- In a knee strut, carries returning oil from inside the hollow plunger down to an adjusting needle in the body.
- Datum: floor of the body's oil room, heights up the strut.
- Body: M6 × 0.75 thread on the axis, usable 7 mm down. The needle's seat beyond is 2.5 mm in diameter and must remain the narrowest place.
- A piston with a 7.1 mm bore slides along the tube for 37.6 mm. Its O-ring, made for a 7 mm rod, is at most 44.6 mm up and must never leave the running surface. The piston is pushed on from above during assembly.
- A second piston can come down to 51.6 mm; stay below it.
- Pressure difference: up to 120 bar.
- Thin suspension oil, −20 °C. One per leg, 250 a year.

An O-ring runs along the tube whenever the strut moves, so the surface must be smooth and hard-wearing. Free-cutting 303 stainless steel turns well to that finish and needs no coating.

The outside is 6.98 mm and reaches 47.8 mm up. The last 1.5 mm tapers in by 0.5 mm to lead the seal on, so the full diameter ends at 46.3 mm, 1.7 mm beyond the seal's highest place. The tip stays 3.8 mm under the second piston.

The 3.5 mm bore has 9.6 mm², about twice the needle's seat, so the needle sets the flow. The lower 7 mm carry the M6 thread and its relief, and the step from 7 to 6 mm seats on the floor. The thread's relief is the thinnest section: 120 bar on the tube's end, a ring of 28.6 mm², gives about 340 N. The step passes this push to the floor; even if the relief's 10 mm² carried it all, that would be 34 MPa.

The model, in CadQuery:

```python
"""Knee return tube."""

import cadquery as cq

PISTON_HEAD = 1.5
BUMP_RING = (25, 3)
TUBE_LEAD = (0.5, 1.5)
TUBE = 7
TUBE_BORE = 3.5
TUBE_THREAD = 6
TUBE_IN = 7
TUBE_REACH = 6

stroke = 37.3
floor = 20  # of the oil room
rod_at = floor + BUMP_RING[1] + stroke + PISTON_HEAD
tube_top = rod_at + TUBE_REACH


def grooved(r, bottom, start, width):
    """Profile points of a square groove, in the direction of width."""
    return [(r, start), (bottom, start), (bottom, start + width), (r, start + width)]


def turned(profile):
    return cq.Workplane("XZ").polyline(profile).close().revolve(360, (0, 0), (0, 1))


def tube_outside():
    r, length = TUBE / 2 - 0.01, tube_top - floor
    return [(TUBE_THREAD / 2 - 0.5, -TUBE_IN), (TUBE_THREAD / 2, 0.5 - TUBE_IN), *grooved(TUBE_THREAD / 2, TUBE_THREAD / 2 - 0.5, -1.3, 1.3)[:3], (r, 0), (r, length - TUBE_LEAD[1]), (r - TUBE_LEAD[0], length)]


result = turned([(TUBE_BORE / 2, -TUBE_IN), *tube_outside(), (TUBE_BORE / 2, tube_top - floor)])
```
